- Closes the top of a transformer case and lets out the hot air from 1,290 W of losses.
- Datum: middle of the top face; x lengthways, z up. Sizes in mm.
- End walls: outer faces at x ±305, top flanges at z −1.5, side flanges at y ±155.8. M5 nuts sit at x ±294: on top at y ±95, and on both sides at z −150.
- Near side: a flat panel, 1.5 thick, slides lengthways between the wall flanges and this part, with 1.2 of play. Its top edge is at z −139 and must stay hidden.
- Far side: a panel lies on the same wall flanges, with its top edge at z −179. Leave a seam of 1.
- The coiled supply cord, about 40 N, hangs on the near side from a 4.8 wide tie at x 216, z −76.
- Air inlet below: 0.037 m². No opening may pass a 12.5 probe.
- Indoors, beside people; 400 a year.

An inverted U does this job with two bends: a top, and two skirts 178 deep. It is 1.5 mm DC01, turret-punched with a standard slot tool and powder-coated.

The skirts differ in position. The far one lies straight on the wall flanges, in line with the panel below it. The near one stands 2.7 off them, which is the sliding panel's 1.5 plus its 1.2 of play. It laps that panel by 39.

Hot air leaves sideways, so nothing can fall through the top. Each skirt has ten columns and six rows of 51 × 10 slots, which stop the probe. Together the 120 slots measure 0.059 m². The wall flanges cover the last 8 at each end of a row, which still leaves 1.6 times the inlet, as warm air needs more room. The lowest row ends 2.5 above the near panel's edge, so the panel covers none of it.

The cord's tie goes through two of these slots and needs no bracket. Holes of 7 for the M5 screws leave 2 of play for bending errors.

Powder lies between the cover and both the walls and the screw heads, so plain screws alone would not surely earth it, and a chafed cord could make it live. One top screw therefore has a toothed M5 washer, 10 across, under its head, which bites through the powder round the hole of 7 and earths the cover through the wall's nut. Even with the screw 1 off the hole's middle, the washer laps the edge all round. The wall's designer is asked to have that nut's thread plugged when the wall is coated.

CAD program (CadQuery, mm):

```python
"""Cover. Top and two vented skirts; the origin is on the top face, over the middle of the case."""

import cadquery as cq

SIDES = (-1, 1)
CASE_W, CASE_D, CASE_H = 610, 320, 705
SKIN = 1.5  # cover and panels; also their inside bend radius
SKIRT_Z = 527  # lower edge of the cover's skirts
PANEL_PLAY = 1.2
PANEL_Y = CASE_D / 2 - 2 * SKIN - PANEL_PLAY  # face of the flanges on which the panels lie
SLOT_L, SLOT_W = 51, 10
SLOT_PITCH, ROW_PITCH = 59, 18.5
VENT_COLUMNS, VENT_ROWS, VENT_TOP_Z = 10, 6, 666
SCREW_IN = 11  # case screws, from the ends
SCREW_X = CASE_W / 2 - SCREW_IN
TOP_SCREW_Y = 95
PANEL_SCREW_Z = 555
SCREW_CLEAR = 7  # a toothed washer, 10 across, under one top screw's head earths the cover

near, drop = -CASE_D / 2, CASE_H - SKIRT_Z
far = PANEL_Y + SKIN  # straight on the walls' flanges

inside = (
    cq.Workplane("XY", origin=(0, near + SKIN, -drop))
    .box(CASE_W, far - near - 2 * SKIN, drop - SKIN, centered=(True, False, False))
    .edges("|X and >Z")
    .fillet(SKIN)
)
cover = (
    cq.Workplane("XY", origin=(0, near, -drop))
    .box(CASE_W, far - near, drop, centered=(True, False, False))
    .edges("|X and >Z")
    .fillet(2 * SKIN)
    .cut(inside)
)

# the far skirt repeats the near one
vents = (
    cq.Workplane("XZ", origin=(0, 0, VENT_TOP_Z - CASE_H - ROW_PITCH * (VENT_ROWS - 1) / 2))
    .rarray(SLOT_PITCH, ROW_PITCH, VENT_COLUMNS, VENT_ROWS)
    .slot2D(SLOT_L, SLOT_W)
    .extrude(CASE_D, both=True)
)
panel_screws = (
    cq.Workplane("XZ")
    .pushPoints([(s * SCREW_X, PANEL_SCREW_Z - CASE_H) for s in SIDES])
    .circle(SCREW_CLEAR / 2)
    .extrude(CASE_D, both=True)
)
cover = cover.cut(vents).cut(panel_screws)

result = (
    cover.copyWorkplane(cq.Workplane("XY"))
    .rarray(2 * SCREW_X, 2 * TOP_SCREW_Y, 2, 2)
    .hole(SCREW_CLEAR)
)
```
